- Front label of a circulator's control panel. It frames the display and keys, and holds the display's lens.
- Positions are (x, z) in mm on a flat steel fascia, from the cabinet's middle and the bench.
- Lens: 70 × 25, flush in a 71 × 26 opening at (−27, 430); nothing else holds it. The display behind it is 50.3 × 19, centred at (−33.4, 430).
- Keys: four, cut from an oval ring centred at (−15, 395), 85.6 × 31.6 outside and 52.4 × 17.4 inside, with 2 mm diagonal gaps. They stand 2.5 in front of the fascia and sink 0.65.
- Lamps: (−21, 395) and (−9, 395).
- To be hidden: four standoff ends, 4.2 across, at x = −65 and 35, z = 376 and 410.
- Room: x = −79 to 46, z = 356 to 459.
- Wiped clean of glycol and ethanol.
- 1,000 a year.

A flat sheet with adhesive on its back can do all of this. PET withstands ethanol and glycol, and laser cutting makes the key openings without a die.

The outline is 108 × 75 mm. It covers the four standoff ends with at least 1.9 mm beyond them, and stays 7 mm clear of the limit on the right.

The window is 64 × 19 mm. It shows the display's full height and leaves a 3 mm rim all round the lens. That rim is the glue face which holds the lens, and it also hides the 0.5 mm gap round it.

The key openings leave 0.4 mm round each key, so the keys do not rub. The strips between them are therefore 1.2 mm wide.

At 1.5 mm thick, the sheet leaves the keys 1 mm proud. Pressed by 0.65 mm they are still 0.35 mm proud, so a fingertip closes the button before it meets the sheet.

Each lamp shines through a 1.6 mm hole.

The part in build123d (millimetres):

```python
"""Overlay. The origin is the middle of its back, at (-15, 409) on the fascia; y runs up and z out of the fascia."""

from build123d import *

PLAY = 0.2
OVERLAY, OVERLAY_AT, OVERLAY_T = (108, 75), (-15, 409), 1.5
WINDOW = (64, 19)
WINDOW_AT = (-27, 430)
OVAL = (43, 16)
OVAL_EYE = (26, 8.5)
OVAL_AT = (-15, 395)
KEY_SPLIT = 13.5
KEY_WEB = 1.2
LAMPS = [(-6, 0), (6, 0)]
CUT = Mode.SUBTRACT


def key_outlines(grow):
    """Four keys cut from an oval ring by webs at 45 degrees."""
    with BuildSketch() as s:
        Ellipse(OVAL[0] + grow, OVAL[1] + grow)
        Ellipse(OVAL_EYE[0] - grow, OVAL_EYE[1] - grow, mode=CUT)
        for angle in (45, 135, 225, 315):
            with Locations(Location((KEY_SPLIT if angle in (45, 315) else -KEY_SPLIT, 0), angle)):
                Rectangle(OVAL[0], KEY_WEB + 2 * (PLAY - grow), align=(Align.MIN, Align.CENTER), mode=CUT)
        fillet([v for v in s.vertices() if abs(v.Y) > 1], 0.4 + grow)
    return s.sketch


with BuildPart() as p:
    with BuildSketch():
        RectangleRounded(*OVERLAY, 1.5)
        with Locations(Vector(WINDOW_AT) - Vector(OVERLAY_AT)):
            Rectangle(*WINDOW, mode=CUT)
        with Locations(Vector(OVAL_AT) - Vector(OVERLAY_AT)):
            add(key_outlines(PLAY), mode=CUT)
            with Locations(*LAMPS):
                Circle(0.8, mode=CUT)
    extrude(amount=OVERLAY_T)

result = p.part
```
